- Needed: 50 a year, one for the pod of each light electric aircraft.
- Job: keep the pod's thin shell in shape just behind its large battery opening, while it is handled and while the next shell is bonded on. It carries no equipment.
- Datum: the rear end of the opening's thickened rim, on the pod's lengthwise axis; y runs aft.
- Shell inside: a rounded rectangle 109.8 mm wide and 127.8 high, with 36.9 mm corners. The wall is 1.1 mm of PA12.
- An antenna's cable guide begins at y = 4.2, and the lap for the next shell at y = 17.2. The piece must stay ahead of both.
- Battery and motor leads pass through the middle and come within about 10 mm of the shell's side wall.
- It is put in from the open rear end. Dry air, 0 to 35 °C.

Only 4.2 mm of length is free, and the leads need the middle. That calls for a thin, flat ring that supports the shell all round.

I cut it by laser from 3 mm birch plywood and seal it. The sheet is light, stiff in its own plane, and bonds well. A printed rib would also work, but a flat ring needs no more than one cut outline inside another.

The outside is 109.5 by 127.5 mm with 36.75 mm corners, so 0.15 mm remains all round for glue. The web is 8.85 mm deep. Together with the glue it takes 9 mm from the wall, which leaves about 1 mm to the nearest lead; a deeper ring would soon touch it. There are no holes or notches, because nothing is fastened to it.

CAD program (FreeCAD, mm):

```python
"""Former, drawn flat: X across the pod, Y up, Z forward. The pod's axis lies at Y = 225; the rear face, Z = 0, stands 3.2 aft of the brief's datum."""

import FreeCAD as App
import Part
from FreeCAD import Vector

POD_WALL = 1.1
GLUE = 0.15
POD_HALF, BELLY_Z, DECK_Z, POD_R = 56, 160, 290, 38
POD = (POD_HALF, BELLY_Z, DECK_Z, POD_R)
PLY = 3
FORMER_WEB = 9


def plate(width, length, radius, centre):
    corner = centre - Vector(width / 2, length / 2, 0)
    box = Part.makeBox(width, length, PLY, corner)
    uprights = [e for e in box.Edges if e.BoundBox.ZLength > PLY / 2]
    return box.makeFillet(radius, uprights)


def frame_outline(row, wall):
    half, z0, z1, r = row
    return plate(2 * (half - wall), z1 - z0 - 2 * wall, r - wall, Vector(0, (z0 + z1) / 2, 0))


former = frame_outline(POD, POD_WALL + GLUE)
former = former.cut(frame_outline(POD, POD_WALL + FORMER_WEB))

result = former
Part.show(result)
```
